This piece ties together a gantry leg: steering housing below, column and two winches above. Eight a year.

Datum: the column's axis, x toward the frame's centre. The housing is 185 mm across, with M6 threads 86 mm out at ±25 and ±160 degrees from x. The column's foot has a 130 mm flange, a 79.8 mm spigot 4 mm long, and four M6 screws 56 mm out, at 45 degrees to x. A 32 mm motor rises through the middle.

Each winch's axis passes 143 mm from the column's axis, one on either side, toed in 19 degrees. Along it, from the point nearest the column, the bracket's foot runs from −40 to 65 mm and is 80 wide. Its M5 threads face down: two at 55, 24 either side of the axis, and two at −15, 36 either side. The rope pulls upward at about 140 mm, with 200 N, or 600 N in a stall.

Everything meets on two parallel faces, so a flat plate does the job: 6061-T6, laser cut, with small and tapped holes drilled in a jig.

The middle is a 185 mm disc that matches the housing. A wing on each side, turned by 19 degrees, lies under the whole foot of its winch bracket and runs 2 mm past its outer edge. The rope lifts the front of the bracket, so that support matters.

The plate is 10 mm thick. That gives the column foot's M6 screws 10 mm of thread, without nuts, which would be out of reach once the housing is on. The 80.2 mm bore centres the foot's spigot and lets the motor through. Housing screws have 6.6 mm clearance holes, and the winches' M5 screws come up from below through 5.5 mm holes. Each wing has a rounded window between the bracket's gussets.

CAD program (CadQuery, mm):

```python
"""Deck. A disc with a wing under each winch."""

import math
import cadquery as cq

HOUSING_D = 185
HOUSING_PCD = 172
DECK_T, DECK_BORE = 10, 80
FOOT_PCD = 112
WINCH_OFFSET, WINCH_TOE, WINCH_AT = 143, 19, 45  # the servo's face lies WINCH_AT along its axis
WINCH_W = 80
WINCH_T = 20
GUSSET_L = 85
GUSSET_T = 8
WINCH_SCREW_X, GUSSET_FOOT_SCREW = 24, 60
CLEAR = {3: 3.4, 4: 4.5, 5: 5.5, 6: 6.6, 8: 9}


def on_circle(pcd, angles):
    return [(pcd / 2 * math.cos(a), pcd / 2 * math.sin(a)) for a in map(math.radians, angles)]


def deck_screws():
    return on_circle(HOUSING_PCD, (160, -160, 25, -25))


def flange_screws():
    return on_circle(FOOT_PCD, (45, 135, 225, 315))


def winch_plane(side):
    """The deck's underside, turned with the winch's toe: x along the winch's axis."""
    return cq.Workplane("XY").transformed(rotate=(0, 0, -side * WINCH_TOE))


def winch_foot_screws(side):
    """In the winch's plane: two under the bracket's wall and one under each gusset."""
    spots = [(s * WINCH_SCREW_X, WINCH_T / 2) for s in (1, -1)] + [(s * (WINCH_W - GUSSET_T) / 2, -GUSSET_FOOT_SCREW) for s in (1, -1)]
    return [(WINCH_AT + z, side * WINCH_OFFSET + x) for x, z in spots]


deck = cq.Workplane("XY").circle(HOUSING_D / 2).extrude(DECK_T)
for side in (1, -1):
    wing = (
        winch_plane(side)
        .center(WINCH_AT + (WINCH_T - GUSSET_L) / 2, side * (WINCH_OFFSET - WINCH_W / 2))
        .rect(WINCH_T + GUSSET_L, 2 * WINCH_W + 4)
        .extrude(DECK_T)
        .edges("|Z")
        .fillet(3)
    )
    deck = deck.union(wing)

deck = deck.cut(cq.Workplane("XY").circle(DECK_BORE / 2 + 0.1).extrude(DECK_T))
for side in (1, -1):
    window = (
        winch_plane(side)
        .center(WINCH_AT - GUSSET_L / 2 + 3, side * WINCH_OFFSET)
        .rect(GUSSET_L - 20, WINCH_W - 2 * GUSSET_T - 16)
        .extrude(DECK_T)
        .edges("|Z")
        .fillet(8)
    )
    deck = deck.cut(window)

deck = deck.cut(cq.Workplane("XY").pushPoints(deck_screws()).circle(CLEAR[6] / 2).extrude(DECK_T))
deck = deck.cut(cq.Workplane("XY").pushPoints(flange_screws()).circle(6 / 2).extrude(DECK_T))
for side in (1, -1):
    deck = deck.cut(winch_plane(side).pushPoints(winch_foot_screws(side)).circle(CLEAR[5] / 2).extrude(DECK_T))

result = deck
```
